In a wire-driven glove, two sheathed lines merge into one inside a bought plastic Y fitting. The wires change direction there and would saw at the ends of the sheaths. Design the guide that prevents it; one goes in each port, 60 a year in all.

- Port: bore for 4 mm tube, 14 mm deep, ending on a flat seat round a 3 mm passage.
- Sheath: 4 mm outside, 2 mm bore. It enters the same port behind the guide and needs most of the depth.
- Wires: 0.5 mm stainless strand, one or two per finger. Between ports they run 3 mm sideways in 8 mm of length.
- Pull: 97 N for each finger's line. The single port carries two, so its sheath pushes with 194 N.
- The wires slide at every grip.

The wires turn by 20.6 degrees (3 mm in 8), and they should do so on a smooth radius instead of an edge. I turn a short bush in phosphor bronze, which slides well against stainless wire.

Its bore is 2 mm, level with the sheath's, and flares on an 8 mm radius to 3 mm, the width of the passage. That arc ends at 20.4 degrees, so the wire leaves almost on its tangent. The radius is 16 times the wire's thickness.

Outside it is 3.9 mm, to slip into the port, and 5 mm long, leaving 9 mm of the port to grip the sheath. The rear edge of the bore is broken by 0.2 mm.

On the seat a ring of 3.7 mm² at most bears. 194 N there would be over 50 MPa, a lot for plastic, so the bush is also glued in. Its 60 mm² of outer wall then shares the thrust at about 3 MPa.

CAD program (build123d, mm):

```python
"""Trumpet. Its mouth lies on the port's seat, at z = 0, and the sheath bears on its other end"""

from math import acos, degrees, radians, sin
from build123d import *

SHEATH_BORE = 2
Y_PASSAGE = 3
TRUMPET_D, TRUMPET_L, TRUMPET_R, TRUMPET_EDGE = 3.9, 5, 8, 0.2
TRUMPET_ANGLE = degrees(acos(1 - (Y_PASSAGE - SHEATH_BORE) / 2 / TRUMPET_R))
TRUMPET_FLARE_L = TRUMPET_R * sin(radians(TRUMPET_ANGLE))

outer, bore = TRUMPET_D / 2, SHEATH_BORE / 2
with BuildPart() as trumpet:
    with BuildSketch(Plane.XZ):
        with BuildLine():
            flare = RadiusArc((Y_PASSAGE / 2, 0), (bore, -TRUMPET_FLARE_L), -TRUMPET_R)
            Polyline(flare @ 1, (bore, TRUMPET_EDGE - TRUMPET_L), (bore + TRUMPET_EDGE, -TRUMPET_L), (outer, -TRUMPET_L), (outer, -TRUMPET_EDGE / 2), (outer - TRUMPET_EDGE / 2, 0), flare @ 0)
        make_face()
    revolve(axis=Axis.Z)

result = trumpet.part
```
